Design the swinging keeper of an electric strike: it holds a door latch, and gives way when released. 3,000 a year, dry, partly visible.

Datum: its 6 mm upright pin, at mid-glass and mid-height. The door edge is 22.5 mm forward, and nothing may stand beyond it.

- Latch: 36 high, pulling face 5 to the room side. It pulls towards the room with 4 kN, 17.6 forward of the pin. On closing, its bevel must ride over the keeper.
- Blocking arm: a 70 degree bevel at mid-height, about 11.9 behind the pin and 5.3 to the room side. It holds the keeper, or swings away backwards when free, and must stay lifted through the whole swing.
- Well: 47.4 high; behind the pin a slot 14 high and 15.5 deep.
- Return spring round the pin: 9.1 mm across, 9.5 long, centred 13 up.
- Swing: 60 degrees towards the room.

The pull makes 4,000 x 17.6 = 70 N m. The cam meets the arm at a lever of 9 mm, so its flank carries 7.8 kN. That calls for hardened steel, and a visible part calls for stainless: 420, investment-cast, with the bore and flank cut before hardening.

The blade is 46 mm high, 6.5 mm thick at its root and 2.5 mm at the tip, with a sloped outer face for the closing latch. The cam is 12 mm high. Behind its 70 degree flank runs a 14 mm radius, which keeps the arm lifted to the end of the swing.

A 10 mm slot through the hub takes the spring. It leaves 36 mm of root height, where plain bending is 4,000 x 11.6 / 253 = 183 MPa. The force must also turn the slot's corner towards the cam, so that corner has an 8 mm radius. The local peak there is estimated near 1,400 MPa and must be tested.

The part in FreeCAD (millimetres):

```python
"""Keeper."""

from math import acos, atan2, cos, degrees, radians, sin

import FreeCAD as App
import Part
from FreeCAD import Vector

HOLD_Y = -5.5  # the face that holds the door's latch
KEEPER_H, TIP_X, TIP_T, ROOT_T = 46, -0.3, 2.5, 6.5
PIVOT_X = -22.5
HUB_R = 6
KEEPER_BORE = 6.1
CAM_R, CAM_H, CAM_NOSE, CAM_END = 14, 12, 208, 255  # the arc still carries the blocking arm 10 degrees past full swing
CAM_FLANK, FLANK_L = 70, 5  # steep enough to lift the arm dry
HEEL, TIP = Vector(HUB_R, HOLD_Y - ROOT_T, 0), Vector(TIP_X - PIVOT_X, HOLD_Y - TIP_T, 0)  # the ramp, from the pin
COIL_Z, COIL_SLOT = 13, 10
ROOT_R, COIL_CORNERS, COIL_FLOOR_R = 1.5, (8, 0.8), 2  # the door's pull passes the blade's root and the slot's corners


def polar(r, angle):
    return Vector(r * cos(radians(angle)), r * sin(radians(angle)), 0)


NOSE = polar(CAM_R, CAM_NOSE)


def hub_tangent(point, way):
    """Where a line from the point touches the keeper's hub."""
    return polar(HUB_R, degrees(atan2(point.y, point.x) + way * acos(HUB_R / point.Length)))


def arc_prism(start, middle, points, height):
    """An arc from start to the first point, closed by lines through the others, extruded about z = 0."""
    arc = Part.Arc(start, middle, points[0]).toShape()
    outline = Part.Wire([arc, Part.makePolygon(points + [start])])
    return Part.Face(outline).extrude(Vector(0, 0, height)).translated(Vector(0, 0, -height / 2))


def nearest_edge(shape, x, y, z):
    """The edge whose middle lies nearest to the point."""
    point = Vector(x, y, z)
    return min(shape.Edges, key=lambda edge: edge.CenterOfMass.distanceToPoint(point))


def keeper_casting():
    """Round its pin: a ramped blade, and behind it the cam that the blocking arm lies on."""
    knee, end = NOSE + polar(FLANK_L, CAM_FLANK), polar(CAM_R, CAM_END)
    blade = arc_prism(
        Vector(HUB_R, 0, 0),
        Vector(0, HUB_R, 0),
        [hub_tangent(HEEL, -1), HEEL, TIP, Vector(TIP.x, HOLD_Y, 0), Vector(HUB_R, HOLD_Y, 0)],
        KEEPER_H,
    )
    blade = blade.makeFillet(ROOT_R, [nearest_edge(blade, HUB_R, HOLD_Y, 0)])
    blade = blade.makeFillet(0.5, [nearest_edge(blade, TIP.x, y, 0) for y in (TIP.y, HOLD_Y)])
    cam = arc_prism(
        NOSE,
        polar(CAM_R, (CAM_NOSE + CAM_END) / 2),
        [end, hub_tangent(end, 1), hub_tangent(knee, -1), knee],
        CAM_H,
    )
    casting = blade.fuse(cam).removeSplitter()
    casting = casting.makeFillet(1.5, [nearest_edge(casting, 0, -HUB_R - 2, 0)])

    # slot for the spring, with a gusset on the cam's side
    bottom, top = COIL_Z - COIL_SLOT / 2, COIL_Z + COIL_SLOT / 2
    slot = Part.makeBox(HUB_R + CAM_R, 2 * CAM_R, COIL_SLOT, Vector(-CAM_R, -CAM_R, bottom))
    slot = slot.makeFillet(COIL_CORNERS[0], [nearest_edge(slot, HUB_R, 0, bottom)])
    slot = slot.makeFillet(COIL_CORNERS[1], [nearest_edge(slot, HUB_R, 0, top)])
    slot_floor = Part.makeBox(2 * CAM_R, CAM_R - HOLD_Y, COIL_SLOT, Vector(-CAM_R, HOLD_Y, bottom))
    slot_floor = slot_floor.makeFillet(
        COIL_FLOOR_R, [nearest_edge(slot_floor, 0, HOLD_Y, z) for z in (bottom, top)]
    )
    return casting.cut(slot).cut(slot_floor)


bore = Part.makeCylinder(KEEPER_BORE / 2, KEEPER_H + 2, Vector(0, 0, -KEEPER_H / 2 - 1))
keeper = keeper_casting().cut(bore).removeSplitter()

result = keeper
Part.show(result)
```
